The foot of a door closer's arm is a steel fork on the door frame, and the arm's rod swings in it on this pin.
- Measured from the outer face of the first lug: lug to 2.5 mm, gap to 8.7 mm, second lug to 11.2 mm.
- Holes: 5.1 mm in the first lug, 3.6 mm in the second. Both lugs are 11 mm wide and round-ended about the holes.
- The rod's eye, 5.6 mm thick, stands in the gap. Its lined bush has a 5 mm bore and is 5 mm long.
- The joint must swing freely for life, without oil, and never come apart.
- Load up to 1.3 kN across the pin.
- White where it shows.
- One per closer: 100,000 a year.

Closing a plain rivet would pull the lugs together and pinch the eye. This one has a shoulder. The 4.95 mm shank is 8.7 mm long and stops against the inside of the second lug, so the gap stays at 6.2 mm however hard the tail is spun. The eye keeps 0.3 mm on each side.

Cold-heading makes the stepped shape without waste, and C10C is soft enough for the 3.5 mm tail to be spun into a head 5.5 mm wide. The other head is 8 mm wide and 1.5 mm high, and both stay within the lugs' width.

Under 1.3 kN the shank bends between the lugs: 650 N × 3.1 mm over 11.9 mm³ is about 170 MPa, which cold-worked C10C bears. The paint is masked, so the shank runs bare in the lined bush.

CAD program (CadQuery, mm):

```python
"""Shoe rivet. z = 0 is under its head; the tail is riveted over on the far lug."""

import math

import cadquery as cq

EYE_BUSH_BORE = 5
SHOE_T = 2.5
SHOE_GAP = 6.2
RIVET_HEAD, RIVET_HEAD_H, RIVET_GRIP = 8, 1.5, SHOE_GAP + 2 * SHOE_T
RIVET_D, RIVET_TAIL, TAIL_HEAD, TAIL_HEAD_H = EYE_BUSH_BORE - 0.05, 3.5, 5.5, 1.2  # its shoulder holds the lugs apart


def dome(d, height):
    """A low rivet head, standing on z = 0."""
    rise = height - 0.5
    r = ((d / 2) ** 2 + rise**2) / (2 * rise)
    half = math.asin(d / 2 / r) / 2
    return (
        cq.Workplane("XZ")
        .moveTo(0, 0)
        .lineTo(d / 2, 0)
        .lineTo(d / 2, 0.5)
        .threePointArc((r * math.sin(half), height - r + r * math.cos(half)), (0, height))
        .close()
        .revolve(360, (0, 0, 0), (0, 1, 0))
    )


tail_head = (
    dome(TAIL_HEAD, TAIL_HEAD_H)
    .rotate((0, 0, 0), (1, 0, 0), 180)
    .translate((0, 0, -RIVET_GRIP))
)

rivet = (
    dome(RIVET_HEAD, RIVET_HEAD_H)
    .union(cq.Workplane("XY").circle(RIVET_D / 2).extrude(-(RIVET_GRIP - SHOE_T)))
    .union(cq.Workplane("XY").circle(RIVET_TAIL / 2).extrude(-RIVET_GRIP))
    .union(tail_head)
)

result = rivet
```
